- Seats a bed's round cross tube on the lifting fork of a bed mover. Tubes measure 25 to 50 mm, are painted, and must not be scratched.
- Datum: an M8 thread in the fork's top edge. The tube's centre belongs 62 mm beyond it.
- The fork is 20 mm plate with rolled sides, up to 21.3 mm thick with its plating. It runs on at least 140 mm beyond the thread.
- Load: 1,225 N down, and up to 740 N along the fork when the mover pulls.
- Staff move the block to another thread by hand, without tools.
- Room: 65 mm above the fork's edge. The mover's deck passes 40 mm from the fork's middle, and 25 mm must stay free for fingers.
- 240 a year.

One shape must centre every tube from 25 to 50 mm, which a 90 degree V does. A tube leaves a 45 degree flank only when the pull exceeds the load, and here it is 740 N against 1,225 N. The V is 42 mm deep, so the centre of a 50 mm tube, 35 mm above the point, still lies below the rim. The point is rounded to 6 mm, less than the smallest tube's radius, and 13 mm of material stay below it.

The finger gap limits the width to 30 mm. A groove 21.5 mm wide and 5 mm deep straddles the thickest plate and leaves lips of 4.25 mm that stop the block from turning.

A low ledge, 15 mm high, takes a thumb screw in a 9 mm hole. Pulling loads it with 740/(8 × 15) = 6 MPa.

Acetal spares the paint that a steel block would scratch, is tough, and doesn't swell when wiped. The profile is milled from plate; groove and hole follow in a second clamping.

CAD program (FreeCAD, mm):

```python
"""V block. A 90 degree V for bed frame tubes of 25 to 50; its groove straddles the tine."""

import math

import FreeCAD as App
import Part
from FreeCAD import Vector

BACK = Vector(0, 1, 0)
CLEARANCE = {3: 3.4, 4: 4.5, 5: 5.5, 6: 6.6, 8: 9, 10: 11, 12: 13}
FORK_T = 20
V_AT, V_DEPTH, V_BLOCK_W, V_BLOCK_H, V_BLOCK_END, V_LEDGE, V_GROOVE = 62, 42, 30, 53, 112, (12, 15), 5  # from its thumb screw


def outline(corners):
    """A polygon of (x, y) or (x, y, radius) corners."""
    points = [Vector(corner[0], corner[1], 0) for corner in corners]
    arcs, ends = [], []
    for i, corner in enumerate(corners):
        point = points[i]
        if len(corner) == 2:
            arcs.append(None)
            ends.append((point, point))
            continue
        radius = corner[2]
        before = (points[i - 1] - point).normalize()
        after = (points[(i + 1) % len(points)] - point).normalize()
        half = before.getAngle(after) / 2
        setback = radius / math.tan(half)
        start, end = point + before * setback, point + after * setback
        middle = point + (before + after).normalize() * (radius / math.sin(half) - radius)
        arcs.append(Part.Arc(start, middle, end).toShape())
        ends.append((start, end))

    edges = []
    for i, arc in enumerate(arcs):
        if arc:
            edges.append(arc)
        edges.append(Part.LineSegment(ends[i][1], ends[(i + 1) % len(ends)][0]).toShape())
    return Part.Face(Part.Wire(edges))


V_BLOCK_PROFILE = [(-V_LEDGE[0], -V_GROOVE), (V_BLOCK_END, -V_GROOVE), (V_BLOCK_END, V_BLOCK_H, 3), (V_AT + V_DEPTH, V_BLOCK_H, 3),
                   (V_AT, V_BLOCK_H - V_DEPTH, 6), (V_AT - V_DEPTH, V_BLOCK_H, 3), (V_LEDGE[0], V_BLOCK_H, 3),
                   (V_LEDGE[0], V_LEDGE[1], 4.5), (-V_LEDGE[0], V_LEDGE[1], 3)]
V_GROOVE_W = FORK_T + 1.5  # takes the thickest plate of EN 10029 class A, plated

v_block = outline(V_BLOCK_PROFILE).extrude(Vector(0, 0, V_BLOCK_W))
groove = Part.makeBox(3 * V_BLOCK_END, V_GROOVE, V_GROOVE_W,
                      Vector(-1.5 * V_BLOCK_END, -V_GROOVE, (V_BLOCK_W - V_GROOVE_W) / 2))
v_block = v_block.cut(groove)
hole = Part.makeCylinder(CLEARANCE[8] / 2, V_LEDGE[1], Vector(0, 0, V_BLOCK_W / 2), BACK)
v_block = v_block.cut(hole)

result = v_block
Part.show(result)
```
